This shield closes a stepper motor's stator, carries the rear bearing and houses the cable terminals. Depths run rearward from the stack's rear face; x and y are seen from the front, x to the right and y up.
- Stack: 110 mm square, 20.5 mm corner recesses, bore 65.24; O-ring 98 × 1.5.
- Bearing 40 × 12, rear face at 11.5; spring and shim need 2.2 more.
- Winding: radius 34 to 47, depth 12.6. Its 5.4 × 14 socket at x 41.7 reaches 20.9.
- By quarter turns: M5 at (29, 48.5), 8.5 deep; cover's M4×12 at (−27.5, 47.5), depth 40, where its round lip, radius 47.4, reaches 2 in.
- Pin: 4 mm at (−19.5, −50.7), 5 deep.
- Terminal strip: M3 at (13, ±24), depth 23.
- Clamp for 5.5 to 10 mm cable braid: M3 at (−32, ±11), depth 26.5.
- Earth: M4 at (−16, −32), depth 24.
- On −x: M20 × 1.5 gland at depth 25; M4 at y 22, depth 17.5.
- 90 N across the bearing, the rotor's weight included, and 130 N along it; 3 kN per M5; IP56; 5,000 yearly.

Two rooms back to back, with bosses at several heights, suit a die casting in A380 at 5,000 a year. A 2.5 mm wall parts them. In front of it the winding has 13.5 mm of depth; behind it lie the terminals.

The bearing must run true to the stator's bore. The hub therefore carries twelve ribs, turned to 65.22 mm over 3 mm of length, in one chucking with the bearing seat and the stack face. The seat's floor lies 13.7 mm deep, which leaves the 2.2 mm for spring and shim.

A drafted window, 11.4 × 17 mm at its mouth, leads the socket through the wall. Between the clamp's bosses stands a saddle with a vee, so that a flat clamp can grip thin and thick braids. A pad inside the side wall gives the gland's thread about 7 mm of metal, and a 28 mm spot face squares its seat on the drafted wall. Pockets lighten the ridges outside the O-ring.

The part in CadQuery (millimetres):

```python
"""Rear shield.

z is the motor's axis and runs forward from its flange face. The stack's rear face lies at z = -120, and depths run from there toward -z.
"""

import math
import cadquery as cq

FRAME = 110
RECESS = 20.5  # along each corner, for the key of the mounting screw
RECESS_R = 9
RIDGE_R = 4
FRONT_L = 15
STACK_L = 105
REAR_L = 40
COVER_L = 5
STACK_FRONT = -FRONT_L
STACK_REAR = STACK_FRONT - STACK_L
REAR_END = STACK_REAR - REAR_L
TIE_AT = (29, 48.5)
TIE_D = 5
STOCK = 0.3  # on faces that are machined
REAR_DRAFT = 0.8
CORE_DRAFT = 3
CAST_R = 1
LEAD_IN = 0.5
WINDING_ROOM_R = 47.6
REAR_ROOM = 13.5
HUB_WALL = 3.5
RIBS, RIB_W, RIB_R = 12, 5, 33.6  # they centre a shield in the stator's bore
SPIGOT_PLAY, SPIGOT_L = 0.02, 3  # in the honed bore
SPIGOT_RELIEF = 0.5
POCKET_WALL, POCKET_LEGS, POCKET_R = 2.2, (20.5, 11), 1.5  # lightens a ridge
CORING_D, CORING_AT = 5, (-28.5, 48.8)
SMALL_CORING_D, SMALL_CORING_AT = 4, (19.5, 50.7)
O_RING_D, O_RING_CORD = 98, 1.5  # ISO 3601
GROOVE_W, GROOVE_DEPTH = 2, 1.15
GROOVE_R = (O_RING_D + O_RING_CORD) / 2
SHEET = 0.5
ROTOR_D, AIR_GAP = 65, 0.12
BORE_R = ROTOR_D / 2 + AIR_GAP
SPIGOT_D = 2 * BORE_R - SPIGOT_PLAY
PIN_D = 4
PIN_HOLE_DEPTH = 6
REAR_PIN_AT = (-SMALL_CORING_AT[0], -SMALL_CORING_AT[1])
CORE_SHEETS = 44
CORE_L = CORE_SHEETS * SHEET
MAGNET_T = 3
SPACER_T = 2
MODULE_L = 2 * CORE_L + MAGNET_T
ROTOR_L = 2 * MODULE_L + SPACER_T
ROTOR_FRONT = STACK_FRONT - (STACK_L - ROTOR_L) / 2
ROTOR_REAR = ROTOR_FRONT - ROTOR_L
ROTOR_SHIM_T = 1
CLIP_FRONT = ROTOR_REAR - ROTOR_SHIM_T
REAR_BEARING = (17, 40, 12, 24.4)  # 6203-2Z C3
REAR_SHOULDER = CLIP_FRONT - 3
BEARING_FIT = 0.01  # journals k6, seats H7
SHAFT_END = REAR_SHOULDER - REAR_BEARING[2]
REAR_RELIEF_D = 31
SEAT_RELIEF = 1
SPRING_ROOM = 1.2
SHIM_T = 1
SPRING_FLOOR = SHAFT_END - SPRING_ROOM - SHIM_T
BEARING_WALL = 2.5
FLOOR = STACK_REAR - REAR_ROOM - BEARING_WALL
SEAM_INSET = round((REAR_L + STOCK) * math.tan(math.radians(REAR_DRAFT)), 2)
BOX_WALL, BOX_DRAFT, BOX_CORNER_R = 4.2, 2, 2.5
COVER_BOSS_R = 6.3
GLAND_PAD_W, GLAND_PAD_X = 28, 46.8
EARTH_BOSS_W, EARTH_BOSS_X = 8, 42.5
STRIP_SEAT = -143
STRIP_AT, STRIP_SPAN = 13, 48  # leaves 29 free between the strip's edge and the screen clamp's, for the cores' bends and lugs
STRIP_SCREWS = [(STRIP_AT, STRIP_SPAN / 2), (STRIP_AT, -STRIP_SPAN / 2)]
CLAMP_AT, CLAMP_SPAN, CLAMP_SEAT = -32, 22, -146.5
CLAMP_SCREWS = [(CLAMP_AT, CLAMP_SPAN / 2), (CLAMP_AT, -CLAMP_SPAN / 2)]
SADDLE_T, SADDLE_DEPTH, SADDLE_SLOPE = 4, 5.2, 30
PE_AT, PE_SEAT = (-16, -32), -144
BOSS_D, PE_BOSS_D = 9, 10.5
WINDOW_X, WINDOW_L, WINDOW_R = (34, 45.4), 17, 2.5  # the winding's socket stands through it
COVER_SCREW_AT = (-27.5, 47.5)
TIE_TAP = (5, 0.8, 11, 13.5)
COVER_TAP = (4, 0.7, 8.5, 10)
EARTH_TAP = (4, 0.7, 7, 8.5)
SMALL_TAP = (3, 0.5, 6, 7.5)
CLAMP_TAP = (3, 0.5, 10.5, 11.5)
TAP_MOUTH = 0.2
CORING_END = REAR_END + COVER_TAP[3] + BEARING_WALL
GLAND_AT = REAR_END - COVER_L + 20
GLAND_THREAD, GLAND_PITCH, GLAND_THREAD_L = 20, 1.5, 8  # EN 60423 M20 x 1.5
GLAND_SEAT_D, GLAND_SEAT = 28, 54.3  # spot face on the drafted wall
EARTH_Y, EARTH_Z = 22, -137.5
EARTH_POCKET_W, EARTH_POCKET_FOOT, EARTH_POCKET_R, EARTH_SEAT = 11, 12, 3.5, 53.7


def lean(depth, draft):
    """How far a drafted wall moves over its depth."""
    return depth * math.tan(math.radians(draft))


def pinwheel(x, y):
    """A point and its three quarter turns."""
    return [(x, y), (-y, x), (-x, -y), (y, -x)]


def facing_rear(x, y, z):
    """A place on a face that looks to the rear."""
    return cq.Plane((x, y, z), (1, 0, 0), (0, 0, -1))


def on_gland_side(seat, y, z):
    """A place on the gland's side of the rear shield; its x runs toward +y."""
    return cq.Plane((-seat, y, z), (0, 1, 0), (-1, 0, 0))


def body_outline(inset=0):
    """The square section with a recess in each corner, or the line that runs inset within it."""
    corner = 2 * (RECESS + inset)
    outline = (
        cq.Sketch()
        .rect(FRAME - 2 * inset, FRAME - 2 * inset)
        .rarray(FRAME, FRAME, 2, 2)
        .rect(corner, corner, mode="s")
        .reset()
        .vertices("not(<X or >X or <Y or >Y)")
        .fillet(RECESS_R + inset)
        .reset()
    )
    if inset < RIDGE_R:
        outline = outline.vertices("<X or >X or <Y or >Y").fillet(RIDGE_R - inset).reset()
    return outline


def box_outline():
    """The mouth of the terminal compartment, with a boss for each screw of the cover."""
    mouth = (
        body_outline(SEAM_INSET + BOX_WALL + BOX_CORNER_R)
        .push(pinwheel(*COVER_SCREW_AT))
        .circle(COVER_BOSS_R + BOX_CORNER_R, mode="s")
        .reset()
    )
    return cq.Sketch().face(mouth.wires().val().offset2D(BOX_CORNER_R)[0])


def rounded_bar(start, end, width, radius):
    """A rounded rectangle along x, from start to end."""
    return (
        cq.Sketch()
        .push([((start + end) / 2, 0)])
        .rect(end - start, width)
        .reset()
        .vertices()
        .fillet(radius)
        .reset()
    )


def turned(points, rounded=(), radius=CAST_R):
    """A round shape about z, from half of its section; the corners numbered in rounded get a radius."""
    section = cq.Sketch().polygon([*points, points[0]])
    for k in rounded:
        corner = cq.selectors.NearestToPointSelector((*points[k], 0))
        section = section.vertices(corner).fillet(radius).reset()
    return cq.Workplane("XZ").placeSketch(section).revolve(360, (0, 0, 0), (0, 1, 0))


def tapped_hole(tap, place):
    """A blind tapped hole into the face at place, with the drill's point."""
    d, pitch, threaded, drilled = tap
    core = (d - pitch) / 2
    hole = turned([(0, 0), (d / 2 + TAP_MOUTH, 0), (d / 2, -TAP_MOUTH), (d / 2, -threaded), (core, -threaded),
                   (core, -drilled), (0, -drilled - lean(core, 20))])
    return cq.Workplane(obj=hole.val().moved(place.location))


def shield_inside(face, depth, seat_d, way):
    """What the die's core leaves of a shield's stator side: the room for the winding heads, and the ribbed hub.

    face: where the stack lies; way: +1 or -1, from there into the shield.
    """
    floor, tip = face + way * depth, face - way * (SPIGOT_L + STOCK)
    hub_r, hub_h = seat_d / 2 + HUB_WALL, abs(tip - floor)
    room = turned([(hub_r, tip), (hub_r + lean(hub_h, CORE_DRAFT), floor),
                   (WINDING_ROOM_R - lean(depth, CORE_DRAFT), floor),
                   (WINDING_ROOM_R + lean(SPIGOT_L + STOCK, CORE_DRAFT), tip)], rounded=(1, 2))
    rib = (
        cq.Workplane(cq.Plane((0, 0, floor), (1, 0, 0), (0, 0, -way)))
        .placeSketch(rounded_bar(seat_d / 2 + 1, RIB_R, RIB_W, 1.2))
        .extrude(hub_h, taper=BOX_DRAFT)
        .rotate((0, 0, 0), (0, 0, 1), 180 / RIBS)
    )
    ribs = rib
    for k in range(1, RIBS):
        ribs = ribs.union(rib.rotate((0, 0, 0), (0, 0, 1), k * 360 / RIBS))
    return room, ribs


def stator_side_cuts(face, seat_d, seat_floor, way):
    """What is machined off a shield's stator side: face, spigot, bearing seat and O-ring groove."""
    tip, out = face - way * SPIGOT_L, face - way * (SPIGOT_L + 2 * STOCK)
    spigot, seat, rim = SPIGOT_D / 2, (seat_d + BEARING_FIT) / 2, (RIB_R + WINDING_ROOM_R) / 2
    cuts = turned([
        (0, out), (FRAME, out), (FRAME, face), (rim, face), (rim, face + way * SPIGOT_RELIEF),
        (spigot, face + way * SPIGOT_RELIEF), (spigot, tip + way * LEAD_IN), (spigot - LEAD_IN, tip),
        (seat + LEAD_IN, tip), (seat, tip + way * LEAD_IN), (seat, seat_floor), (0, seat_floor)])
    groove = (
        cq.Workplane(origin=(0, 0, face))
        .circle(GROOVE_R + GROOVE_W / 2)
        .circle(GROOVE_R - GROOVE_W / 2)
        .extrude(way * GROOVE_DEPTH)
    )
    return cuts.union(groove)


def cone(d, start, end, draft=CORE_DRAFT):
    """A drafted pin or boss on the z axis, d across at start and thinner toward end."""
    return turned([(0, start), (d / 2, start), (d / 2 - lean(abs(end - start), draft), end), (0, end)])


def boss(d, top):
    """It stands on the floor of the terminal compartment, with a radius at its root."""
    foot, buried = d / 2 + 1.5 * CAST_R, FLOOR + CAST_R
    return turned([(0, buried), (foot, buried), (foot, FLOOR), (d / 2, FLOOR), (d / 2 - lean(FLOOR - top, CORE_DRAFT), top),
                   (0, top)], rounded=(3,))


def ridge_pockets(face, floor):
    """Cores in the ridges, outside the O-ring: a pocket where no tie screw passes, and a pin beside each that does."""
    x, y = RECESS + POCKET_WALL - FRAME / 2, FRAME / 2 - POCKET_WALL
    outline = (
        cq.Sketch()
        .polygon([(x, y), (x, y - POCKET_LEGS[1]), (x + POCKET_LEGS[0], y), (x, y)])
        .vertices()
        .fillet(POCKET_R)
        .reset()
    )
    pocket = (
        cq.Workplane(origin=(0, 0, face))
        .placeSketch(outline)
        .extrude(floor - face, taper=CORE_DRAFT)
        .faces("<Z")
        .edges()
        .fillet(CAST_R / 2)
    )
    cores = pocket
    for angle in (90, 180, 270):
        cores = cores.union(pocket.rotate((0, 0, 0), (0, 0, 1), angle))
    for px, py in pinwheel(*SMALL_CORING_AT):
        cores = cores.union(cone(SMALL_CORING_D, face, floor).translate((px, py, 0)))
    return cores


def socket_window():
    """Cored through the bearing wall; its draft leads the winding's socket in."""
    return (
        cq.Workplane(facing_rear(0, 0, STACK_REAR - REAR_ROOM))
        .placeSketch(rounded_bar(*WINDOW_X, WINDOW_L, WINDOW_R))
        .extrude(BEARING_WALL, taper=2 * CORE_DRAFT)
    )


def rear_casting():
    """The rear shield as it leaves the die, which parts at the stator's side."""
    seat_d, front, back = REAR_BEARING[1], STACK_REAR + STOCK, REAR_END - STOCK
    tip, shoulder = front + SPIGOT_L, SPRING_FLOOR + STOCK
    relief = SPRING_FLOOR - SEAT_RELIEF
    pad, pad_r = relief - BEARING_WALL, seat_d / 2 + BEARING_WALL
    room, ribs = shield_inside(STACK_REAR, REAR_ROOM, seat_d, -1)
    casting = (
        cq.Workplane(facing_rear(0, 0, front))
        .placeSketch(body_outline())
        .extrude(front - back, taper=REAR_DRAFT)
        .union(cone(2 * RIB_R, front, tip))
        .cut(room)
        .union(ribs)
    )
    # terminal compartment, with pads for the bearing, the gland and the outer earth screw
    box = (
        cq.Workplane(origin=(0, 0, back))
        .placeSketch(box_outline())
        .extrude(FLOOR - back, taper=BOX_DRAFT)
        .faces(">Z")
        .edges()
        .fillet(CAST_R)
    )
    casting = casting.cut(box).union(cone(2 * pad_r + 2 * (FLOOR - pad), FLOOR, pad, 45))
    for x, y, width, top in ((GLAND_PAD_X, 0, GLAND_PAD_W, back), (EARTH_BOSS_X, EARTH_Y, EARTH_BOSS_W, EARTH_Z - EARTH_BOSS_W / 2)):
        casting = casting.union(
            cq.Workplane(facing_rear(0, y, FLOOR))
            .placeSketch(rounded_bar(-EARTH_SEAT, -x, width, BOX_CORNER_R))
            .extrude(FLOOR - top, taper=BOX_DRAFT)
        )
    for x, y in pinwheel(*TIE_AT):
        casting = casting.union(cone(2 * TIE_D, FLOOR, STACK_REAR - TIE_TAP[3] - HUB_WALL).translate((x, y, 0)))
    # cored bearing seat
    seat = seat_d / 2 - STOCK
    casting = casting.cut(
        turned([(0, tip), (seat, tip), (seat - lean(tip - shoulder, BOX_DRAFT), shoulder),
                (REAR_RELIEF_D / 2 + 0.3, shoulder), (REAR_RELIEF_D / 2, relief), (0, relief)], (2, 4), CAST_R / 2))
    # bosses for the terminal strip, the screen clamp and the inner earth screw
    for x, y in STRIP_SCREWS:
        casting = casting.union(boss(BOSS_D, STRIP_SEAT).translate((x, y, 0)))
    for x, y in CLAMP_SCREWS:
        casting = casting.union(boss(BOSS_D, CLAMP_SEAT).translate((x, y, 0)))
    casting = casting.union(boss(PE_BOSS_D, PE_SEAT).translate((*PE_AT, 0)))
    # saddle with a vee under the cable's screen
    root, rise = CLAMP_SEAT + SADDLE_DEPTH, lean(CLAMP_SPAN / 2, SADDLE_SLOPE)
    saddle = (
        cq.Workplane(facing_rear(CLAMP_AT, 0, FLOOR))
        .rect(SADDLE_T, CLAMP_SPAN)
        .extrude(FLOOR - CLAMP_SEAT - CAST_R, taper=CORE_DRAFT)
    )
    vee = (
        cq.Sketch()
        .polygon([(0, root), (-CLAMP_SPAN / 2, root - rise), (CLAMP_SPAN / 2, root - rise), (0, root)])
        .vertices(">Y")
        .fillet(2 * CAST_R)
        .reset()
    )
    saddle = saddle.cut(cq.Workplane("YZ", origin=(CLAMP_AT, 0, 0)).placeSketch(vee).extrude(SADDLE_T, both=True))
    casting = casting.union(saddle).cut(socket_window())
    # cores in the ridges, and leads for their tapped holes
    casting = casting.cut(ridge_pockets(front, FLOOR + HUB_WALL))
    for x, y in pinwheel(*CORING_AT):
        casting = casting.cut(cone(CORING_D, FLOOR + HUB_WALL, CORING_END).translate((x, y, 0)))
    for x, y in pinwheel(*TIE_AT):
        casting = casting.cut(cone(TIE_TAP[0] - TIE_TAP[1] - 0.2, front, STACK_REAR - TIE_TAP[2] + 1).translate((x, y, 0)))
    for x, y in pinwheel(*COVER_SCREW_AT):
        casting = casting.cut(cone(COVER_TAP[0] - COVER_TAP[1] - 0.1, back, REAR_END + COVER_TAP[2] - 2).translate((x, y, 0)))
    return casting


shield = (
    rear_casting()
    .cut(stator_side_cuts(STACK_REAR, REAR_BEARING[1], SPRING_FLOOR, -1))
    .cut(cq.Workplane(origin=(0, 0, REAR_END)).rect(2 * FRAME, 2 * FRAME).extrude(-2 * STOCK))
)
for x, y in pinwheel(*TIE_AT):
    shield = shield.cut(tapped_hole(TIE_TAP, cq.Plane((x, y, STACK_REAR), (1, 0, 0), (0, 0, 1))))
shield = shield.cut(cq.Workplane(origin=(*REAR_PIN_AT, STACK_REAR)).circle(PIN_D / 2).extrude(-PIN_HOLE_DEPTH))
for x, y in pinwheel(*COVER_SCREW_AT):
    shield = shield.cut(tapped_hole(COVER_TAP, facing_rear(x, y, REAR_END)))
for x, y in STRIP_SCREWS:
    shield = shield.cut(tapped_hole(SMALL_TAP, facing_rear(x, y, STRIP_SEAT)))
for x, y in CLAMP_SCREWS:
    shield = shield.cut(tapped_hole(CLAMP_TAP, facing_rear(x, y, CLAMP_SEAT)))
for place in (facing_rear(*PE_AT, PE_SEAT), on_gland_side(EARTH_SEAT, EARTH_Y, EARTH_Z)):
    shield = shield.cut(tapped_hole(EARTH_TAP, place))
# spot face and thread for the gland
gland = on_gland_side(GLAND_SEAT, 0, GLAND_AT)
shield = shield.cut(cq.Workplane(gland).circle(GLAND_SEAT_D / 2).extrude(FRAME / 2 - GLAND_SEAT))
shield = shield.cut(cq.Workplane(gland).circle(GLAND_THREAD / 2).extrude(-(GLAND_THREAD_L + 2 * GLAND_PITCH)))
# pocket for the outer earth screw, open toward the ridge
shield = shield.cut(
    cq.Workplane(on_gland_side(EARTH_SEAT, EARTH_POCKET_FOOT, EARTH_Z))
    .placeSketch(rounded_bar(0, FRAME / 4, EARTH_POCKET_W, EARTH_POCKET_R))
    .extrude(FRAME / 2 - EARTH_SEAT)
)

result = shield
```
